Two sealed angular contact bearings, 10 x 19 x 5 mm, sit back to back in the nose of a 7,200 rpm spindle, and this ring keeps their outer rings apart in a 19 mm H6 housing bore. Their inner rings, 12.9 mm outside, are clamped on a turning spacer 12.5 mm outside and 2 mm wide; the two spacers must match within 0.002 mm to keep the bearings' built-in preload. Drilling thrust of 100 N passes through the ring to the rear bearing, which rests on a housing shoulder with a 16.5 mm bore. Plan for 1,000 a year.

Width is what matters here. In a back-to-back pair a longer outer spacer raises the preload and a shorter one loses it. The ring is therefore 2 mm wide like its partner, and the two are lapped together to match within 0.002 mm.

Bearing steel 100Cr6, turned, hardened and ground, takes that lapping and keeps its faces under the clamped rings. The 100 N of thrust is no strain: on 47 mm² of face it makes 2.1 MPa.

The outside is 18.97 mm, so the ring slides into the 19 mm bore without gripping and lies flat against the bearings. Its 16.5 mm bore matches the housing's shoulder, so the outer rings are backed over about the same width on both sides. It also stands 2 mm clear of the turning spacer all round. The edges are broken by 0.2 mm.

The part in CadQuery (millimetres):

```python
"""Outer spacer."""

import cadquery as cq

EDGE = 0.2
GAP = 0.03
NOSE_BRG_D = 19  # 71800
SPACER_L = 2
SHOULDER_D = 16.5

result = (
    cq.Workplane("XY")
    .circle((NOSE_BRG_D - GAP) / 2)
    .circle(SHOULDER_D / 2)
    .extrude(SPACER_L)
    .edges("%CIRCLE")
    .chamfer(EDGE)
)
```
